We need a bracket for each rear corner of a warehouse robot's welded frame, 600 a year. It carries a deck post and stops the upward swing of the castor below it. Measure x outward from the robot's centreline, y rearward from its middle and z from the floor.

- It joins the outer face of the side web at x 205. The web is 5 mm S235, ends at y 345 and its top is at z 164.
- The post, 16 mm in diameter, stands on it at x 288, y 326, on an M6 stud.
- The castor's rubber buffer, 25 mm in diameter, meets its underside squarely at x 240, y 314, z 150, with up to 2 kN.
- A cover tab, 24 mm wide and centred at x 237, is welded on top. Its foot starts at y 348 and runs rearward.

The covers' inner faces are at x 363 and y 398. The floor is dusty but dry.

The buffer decides this piece: 2 kN acts 35 mm out from the web, which is 70 N m at the weld.

A flat plate does the whole job, so it is laser-cut from 8 mm S355, welded to the web and coated with the frame. The joint runs from y 292 to the web's end at y 345, 53 mm. There the plate sees 70,000 / (53 x 8² / 6) = 124 MPa, about a third of yield.

The web behind the weld takes the same moment over the same 53 mm. In 5 mm S235 that is 70,000 / (53 x 5² / 6) = 317 MPa, 82 MPa over yield. The web's designer is therefore asked for 6 mm S355, thickened inward so that its outer face stays at x 205. It then sees 70,000 / (53 x 6² / 6) = 220 MPa, 62% of yield. The two bulkheads fill the 400 mm between the left and right webs, so their designer is asked to cut them to 398 mm. No frame is welded until both changes are in. This plate is drawn for the 6 mm web, and its own shape is the same with either.

The outline narrows outward to x 304, which leaves 16 mm round the post's centre. Its rear edge at y 368 gives the cover tab a 20 mm lap for its weld. The M6 hole goes right through and is tapped after welding, so that heat and spatter don't spoil the thread.

With no bends and a through hole, the same blank turned over serves the other side.

The model, in OpenSCAD:

```openscad
// Outrigger. Carries a rear deck post above the bogie's castor, and ends that castor's rise.
//
// x and y are the robot's; z 0 is the plate's underside, 150 mm above the floor.

$fn = 96;

FITTING_X = 288;
FITTING_Y = 326;
WEB_X = 199;  // the web's inner face; its outer face is at x 205
WEB_T = 6;  // S355: 5 mm S235 would yield behind the weld
WEB_END_Y = 345;
WING_T = 8;
OUTRIGGER_X = 304;
OUTRIGGER_YS = [292, 368];
TAB_W = 24;
END_TAB_X = 237;
eps = 0.01;

inner = WEB_X + WEB_T;
front = OUTRIGGER_YS[0];
rear = OUTRIGGER_YS[1];
notch = END_TAB_X - TAB_W / 2 - 1;

function xy(p) = [p[0], p[1]];
function unit(v) = v / norm(v);

// The arc that rounds corner p, between its neighbours a and b.
function corner(a, p, b, radius, steps = 24) =
    let (
        u = unit(a - p),
        v = unit(b - p),
        half = acos(u * v) / 2,
        centre = p + unit(u + v) * radius / sin(half),
        start = p + u * radius / tan(half) - centre,
        from = atan2(start[1], start[0]),
        sweep = sign(v[0] * u[1] - v[1] * u[0]) * (180 - 2 * half)
    )
    [for (i = [0 : steps])
        let (angle = from + sweep * i / steps)
        centre + radius * [cos(angle), sin(angle)]];

// A polygon; a third number rounds that corner.
module outline(points) {
    n = len(points);
    polygon([for (i = [0 : n - 1])
        let (p = points[i])
        each len(p) == 3
            ? corner(xy(points[(i + n - 1) % n]), xy(p), xy(points[(i + 1) % n]), p[2])
            : [p]]);
}

module outrigger() {
    difference() {
        linear_extrude(WING_T)
            outline([
                [inner, front],
                [OUTRIGGER_X, FITTING_Y - 16, 10],
                [OUTRIGGER_X, FITTING_Y + 16, 10],
                [END_TAB_X + TAB_W, rear, 4],
                [notch, rear, 2],
                [notch, WEB_END_Y, 4],
                [inner, WEB_END_Y]
            ]);
        translate([FITTING_X, FITTING_Y, -eps])
            cylinder(d = 6, h = WING_T + 2 * eps);
    }
}

outrigger();
```
